Between a motor frame and the terminal box on top of it we need a seal against dust and hose water, to IP55. Six winding leads pass up through the middle.

Measured in mm from the centre of the joint, u rearward along the motor and v across:
- Frame: a raised flat seat, 69 along u by 59 along v, corners rounded by 3. It is hollow, with a rim 3 wide. Level with the rim are a threaded boss, 8 wide, under each of the box's pads, and four solid corners, which fill the hollow beyond u ±24.2 and v ±22.7.
- Box floor: flat, with a lead opening from u -30 to 15 and v -13 to 13. Four blind core holes from the casting, 4.4 across, open in its underside at u ±33, v ±27.5.
- Box pads: four round metal pads at u ±23.5, v ±20.5, 7 across at the tip and 7.2 at the root, 1.2 high. M4 screws pull them down onto the frame, and they carry the earth connection, so nothing may get under them.

The frame runs warm and may carry traces of oil. One per motor, 5,000 motors a year.

The pads fix the closed gap at 1.2 mm, so the sheet's thickness decides the squeeze. A 1.5 mm sheet is pressed by 0.3 mm, or 20 %, however hard the screws are tightened. A 1 mm sheet would not even touch both faces.

NBR rubber stands oil and springs back after the box has been off. The shape is flat, so it is cut from sheet on a steel-rule die.

The outline follows the frame's seat, 69 x 59 mm, and covers its whole rim. The window matches the box's lead opening, 45 x 26 mm. At its front end it leaves a strip 4.5 mm wide, which still covers the 3 mm rim with 1.5 mm to spare.

The box's core holes cut right across the line of the rim and reach past the rubber's edge, so water can get into them. The rubber therefore also covers the frame's solid corners, where at least 2.8 mm of it is pressed between each core hole and the hollow.

The four holes are 7.6 mm. That leaves 0.2 mm round the root of each pad and 0.3 mm at its tip, so the rubber is not caught under the metal, where it would break the earth connection.

The model, in FreeCAD:

```python
"""Box gasket."""

import FreeCAD as App
import Part
from FreeCAD import Vector

PLINTH = (69, 59)
RUBBER_T = 1.5
STOP_HOLE = 7.6
BOX_SCREWS = [(u, v) for u in (-23.5, 23.5) for v in (-20.5, 20.5)]
BOX_WINDOW = (-30, 15, -13, 13, 3)


def oblong(u0, u1, v0, v1, radius):
    """A block of the rubber's thickness with rounded upright edges."""
    block = Part.makeBox(u1 - u0, v1 - v0, RUBBER_T, Vector(u0, v0, 0))
    upright = [e for e in block.Edges if e.BoundBox.ZLength > RUBBER_T / 2]
    return block.makeFillet(radius, upright)


gasket = oblong(-PLINTH[0] / 2, PLINTH[0] / 2, -PLINTH[1] / 2, PLINTH[1] / 2, 3)
gasket = gasket.cut(oblong(*BOX_WINDOW))
for u, v in BOX_SCREWS:
    gasket = gasket.cut(Part.makeCylinder(STOP_HOLE / 2, RUBBER_T, Vector(u, v, 0)))

result = gasket
Part.show(result)
```
